- Tray for a sensor board inside a clamp's head, to be filled with resin; 1,000 a year.
- Datum: the board's inner corner at the lead end; u along it, v toward the outside, height from its underside.
- Board: u 0 to 51.9, v 0 to 8.6, 1.2 thick. At u 0 to 6.7 (from -2.9 beyond v 18) a foot runs out to v 22.8, into the potted box.
- Switches stand 5.9 high at both ends. A steel flag passes 0.7 above them.
- Housing: floor at height -1.3, cover at 6.1 (8.1 over the flag's way, v up to 8.7 and u up to 52.9), walls at v 10.8 and u 54.3. The foot leaves through a window, u -2.5 to 9.2, at v 15.4.
- A socket in the housing, v 3.3 to 8 and up to u 57.6, can hold the far end down below height 0.6.
- A fork moves past at v -3.1.
- In the box, an inner face stops the tray's foot at v 19.3, and a rib leaves it heights -1.5 to 6.1 and u up to 8.5.
- The tray shifts 0.7 either way along u for setting.

The board is thin, L-shaped and must stay 0.7 mm from a moving flag, so it needs a stiff bed that also holds liquid resin. PBT with 30 % glass is stiff and moulds well in thin walls. At 1,000 a year a small tool pays for such a shape.

Walls are 1.2 mm and the floor 1.3, which fills the space under the board. Only above the tenon, where the mould's core comes down outside, is the end wall thinner: 1.0 mm at the tenon and 0.8 at the rim. A gap of 0.4 mm at the rim lets resin run round the board. The rim is level with the switches, so the flag passes both alike and the cover has 0.2 mm of play.

The tray follows the board's L and is open at the end of its foot, where the board runs on into the box. So the box is potted first: its resin must have set and closed that end before the tray is filled.

At the far end a tenon, 4 mm wide and 1.8 thick, slides in the socket. It holds that end down and still allows the 0.7 mm of setting. All walls have 1 degree of draft.

The part in build123d (millimetres):

```python
"""Sensor carrier.

The origin lies on the axis of the clamp's shaft, level with the tray's rim.
From the brief's datum: x = v + 28.6, y = u - 61.5, z = height - 5.9.
"""

from build123d import *

ROD_X = 19                      # shaft to rod axis
CRANK = 18
OVER_CENTRE = 0.7               # rod travel past dead centre
FORK_L = 19
FACE_GAP = 44
RECESS_DEPTH = 3
BACK_FACE = ROD_X + FACE_GAP / 2
BACK_X = BACK_FACE + RECESS_DEPTH
FLAG_T = 1
FLAG_REACH = 17
FLAG_W = 6
DRAFT = 1
BOX_WALL = 1.6
EAR_H = 5.5
FLOOR_R = 0.5
SWITCH_L = 16
SWITCH_H = 4.7
SPOT_Y = 5
FLAG_EDGE = FLAG_W - FLAG_REACH - FLAG_T - FORK_L               # the flag's leading edge from the rod pin
CLOSED_AT = CRANK + OVER_CENTRE / 2                             # rod pin when the flag half covers the "closed" spot
SWITCH_YS = (-53.5, CLOSED_AT + FLAG_EDGE - SPOT_Y)             # open, closed
BOARD_T = 1.2
BOARD_X = 32.9
BOARD_W = 8.6
FOOT_TOP = -54.8
PADDLE_X = 46.6
BOARD_LEFT, BOARD_RIGHT = BOARD_X - BOARD_W / 2, BOARD_X + BOARD_W / 2
BOARD_BOTTOM, BOARD_TOP = SWITCH_YS[0] - SWITCH_L / 2, SWITCH_YS[1] + SWITCH_L / 2
CARRIER_WALL = 1.2
CARRIER_FLOOR = 1.3
CARRIER_GAP = 0.4
CARRIER_FLOOR_R = 0.3
CARRIER_RIM, CARRIER_UNDER, CARRIER_EDGE = BOARD_T / 2 + SWITCH_H, BOARD_T / 2 + CARRIER_FLOOR, CARRIER_GAP + CARRIER_WALL
CARRIER_LEFT, CARRIER_RIGHT = BOARD_LEFT - CARRIER_EDGE, BOARD_RIGHT + CARRIER_EDGE
CARRIER_BOTTOM, CARRIER_FOOT, CARRIER_TOP = BOARD_BOTTOM - CARRIER_EDGE, FOOT_TOP + CARRIER_EDGE, BOARD_TOP + CARRIER_EDGE
CARRIER_END, TONGUE_Y, TONGUE_END = PADDLE_X - 0.3, -60.5, BACK_X + EAR_H - BOX_WALL
TENON_XS, TENON_END, TENON_T = (32, 36), CARRIER_TOP + 3.3, CARRIER_UNDER - 0.1
CARRIER_OUTLINE = [(CARRIER_LEFT, CARRIER_BOTTOM, 2), (CARRIER_END, CARRIER_BOTTOM), (CARRIER_END, TONGUE_Y, 0.5), (TONGUE_END, TONGUE_Y, 0.5),
                   (TONGUE_END, CARRIER_FOOT), (CARRIER_RIGHT, CARRIER_FOOT, 0.3), (CARRIER_RIGHT, CARRIER_TOP, 2), (CARRIER_LEFT, CARRIER_TOP, 2)]


def rounded(corners, plane=Plane.XY):
    """A face through corners (x, y) or (x, y, radius)."""
    with BuildSketch() as face:
        Polygon(*[c[:2] for c in corners], align=None)
        for corner in corners:
            if len(corner) == 3:
                fillet(face.vertices().sort_by_distance((*corner[:2], 0))[0], corner[2])
    return plane * face.sketch


def cored(face, depth, way, floor_r=FLOOR_R):
    """The room of a moulded pocket, with draft and a rounded floor; way is 1 along z, -1 against it."""
    with BuildPart() as room:
        extrude(face, depth, dir=(0, 0, way), taper=DRAFT)
        fillet(room.edges().group_by(Axis.Z)[-1 if way > 0 else 0], floor_r)
    return room.part


def carrier_body():
    """The carrier's outside; z = 0 is its rim."""
    with BuildPart() as body:
        extrude(rounded(CARRIER_OUTLINE), CARRIER_RIM + CARRIER_UNDER, dir=(0, 0, -1), taper=DRAFT)
    return body.part


def carrier_room():
    """The tray's inside, open at the end of its foot."""
    left, right, end = BOARD_LEFT - CARRIER_GAP, BOARD_RIGHT + CARRIER_GAP, TONGUE_END + 2
    low, foot, top = BOARD_BOTTOM - CARRIER_GAP, FOOT_TOP + CARRIER_GAP, BOARD_TOP + CARRIER_GAP
    return cored(rounded([(left, low, 0.8), (end, low, 0.8), (end, foot, 0.8), (right, foot, 1.2), (right, top, 0.8), (left, top, 0.8)]),
                 CARRIER_RIM + BOARD_T / 2, -1, CARRIER_FLOOR_R)


def tenon_block(way):
    """From the tenon's top, way -1 gives the tenon, and 1 the room that the mould's core takes above it."""
    (x0, x1), root, top = TENON_XS, CARRIER_TOP - 0.3, TENON_T - CARRIER_UNDER - CARRIER_RIM
    face = rounded([(x0, root), (x1, root), (x1, TENON_END, 1.5), (x0, TENON_END, 1.5)], Plane.XY.offset(top))
    with BuildPart() as block:
        extrude(face, TENON_T if way < 0 else -top, dir=(0, 0, way), taper=-way * DRAFT)
    return block.part


with BuildPart() as carrier:
    add(carrier_body())
    add(tenon_block(-1))
    add([carrier_room(), tenon_block(1)], mode=Mode.SUBTRACT)

result = carrier.part
```
